- Face plate over the sloping control panel of a welding wire feeder. It protects the painted sheet from gloves and turning knobs.
- Datum: middle of the panel's lower edge. The panel is 144 mm up the slope and 100 mm wide, of 1.52 mm sheet.
- Two potentiometers come through on the centre line at 34 and 106 mm, with M10 x 0.75 threads that reach 5.4 mm from the panel's back. Their nuts are 2 mm thick.
- A push button with an M7 thread comes through at 66 mm, 24 mm to the operator's side.
- Knobs of 42 mm turn above it.
- Dust, grease, some spatter. 300 a year.

The potentiometer threads set the thickness. Of their 5.4 mm, the panel takes 1.52 and the nut 2, which leaves under 1.9 mm. A 0.91 mm sheet uses half of that, and the nut still engages fully.

I choose 5052-H32 aluminium, laser cut flat and anodised. The oxide is harder than paint under gloves and nuts, and it doesn't chip.

The plate measures 140 x 94 mm with 2 mm corners, so a narrow border of the panel shows all round and small errors in the fit don't catch the eye. Two holes of 10.2 mm and one of 7.2 mm pass the threads with 0.2 mm of play. The same three nuts that hold the controls clamp the plate, so it needs no screws or glue and can be changed when it is worn.

CAD program (build123d, mm):

```python
"""Fascia."""

from build123d import *

BOX_W = 100
BOX_L = 144
KNOBS_AT, INCH_AT = (34, 106), (66, -24)
FASCIA_T = 0.91


def panel_holes():
    with BuildSketch() as holes:
        with Locations([(x, 0) for x in KNOBS_AT]):
            Circle(10.2 / 2)
        with Locations(INCH_AT):
            Circle(7.2 / 2)
    return holes.sketch


with BuildPart() as fascia:
    with BuildSketch():
        with Locations((BOX_L / 2 + 1, 0)):
            RectangleRounded(BOX_L - 4, BOX_W - 6, 2)
        add(panel_holes(), mode=Mode.SUBTRACT)
    extrude(amount=FASCIA_T)

result = fascia.part
```
